Design the block that holds and guides a tape knife between the two plates of a taping head.

- The plates are 18 mm apart. Each holds the block with two M3 screws.
- A cartridge air cylinder drives the knife halfway between the plates. Its nose has an M12 x 1 thread, 14 mm long. Its axis and the block's front face are the datum.
- The knife must not turn about the cylinder's rod. A 4 mm pin on the knife runs parallel to the rod, 10.5 mm to one side, and slides 10 mm.
- Two polymer bushes for that pin are bought: 5.5 mm outside, 6 mm long.
- The M3 screws are 10 mm behind the front face and 8.5 mm to the side away from the pin, and 5 mm behind it and 16.5 mm to the pin's side.
- The knife pushes with about 20 N, in dust and without grease.
- Build rate: 100 heads a year.

Twenty newtons hardly load the block; alignment is what counts. Cylinder thread and pin bore must be parallel, or the knife binds. I mill the block from 6061 on both sides, then lay it over and cut both bores in that position.

It is 18 mm high, so it also spaces the two plates. It is 14 mm deep, the length of the cylinder's thread, which is thus used in full. Over that depth the two 6 mm bushes sit at the ends with 2 mm between them, as far apart as the block allows. Their bore runs straight through, so both stand in line. They are pressed in and run dry.

The width is 34 mm, enough to take in both screws. Between the M12 thread and the pin's bore 1.75 mm of metal remain, and 1.35 mm beside the nearer screw's hole. The M3 threads are 6.3 mm deep from each side, and their holes do not meet.

CAD program (CadQuery, mm):

```python
"""Knife guide. Its front face is at x = -46, with the block behind it toward +x; the cylinder's axis is at y = 27.5, z = 9, and the pin is on its +y side."""

from math import radians, tan
import cadquery as cq

PITCH = {3: 0.5, 4: 0.7, 5: 0.8, 6: 1, 8: 1.25, 12: 1}  # M12 is fine pitch
CORE = {3: 2.5, 4: 3.3, 5: 4.2, 6: 5, 8: 6.8, 12: 11}
POINT = tan(radians(20)) / 2  # height of a 140 degree drill point over its diameter
LEAD_IN = 0.4
TIGHT = 0.02
HEAD_GAP = 18
KNIFE_GUIDE_X = -46
CARTRIDGE_THREAD = 14
KNIFE_Y = 27.5
KNIFE_PIN_Y = 38
KNIFE_BUSH_D = 5.5
KNIFE_GUIDE_SCREWS = [(-36, 19), (-41, 44)]


def tapped(d, depth):
    """A blind thread over a core hole that runs three pitches deeper."""
    core = CORE[d]
    core_depth = depth + 3 * PITCH[d]
    return (
        cq.Workplane("XZ")
        .polyline([
            (0, 0),
            (d / 2, 0),
            (d / 2, -depth),
            (core / 2, -depth),
            (core / 2, -core_depth),
            (0, -core_depth - core * POINT),
        ])
        .close()
        .revolve(360, (0, 0), (0, 1))
    )


front, back = KNIFE_GUIDE_X, KNIFE_GUIDE_X + CARTRIDGE_THREAD
part = (
    cq.Workplane("XY", origin=(front, 14.5, 0))
    .box(CARTRIDGE_THREAD, 48.5 - 14.5, HEAD_GAP, centered=False)
    .edges("|Z")
    .fillet(1)
    .copyWorkplane(cq.Workplane("YZ", origin=(back, 0, HEAD_GAP / 2)))
    .pushPoints([(KNIFE_Y, 0)])
    .hole(12)
    .pushPoints([(KNIFE_PIN_Y, 0)])
    .hole(KNIFE_BUSH_D - TIGHT)
)

# lead-in at both ends of the fitted pin bore
part = (
    part.faces("<X or >X")
    .edges("%CIRCLE")
    .edges(cq.selectors.RadiusNthSelector(0))
    .chamfer(LEAD_IN)
)

screw_hole = tapped(3, 6.3)
for x, y in KNIFE_GUIDE_SCREWS:
    part = part.cut(screw_hole.translate((x, y, HEAD_GAP)))
    part = part.cut(screw_hole.mirror("XY").translate((x, y, 0)))

result = part
```
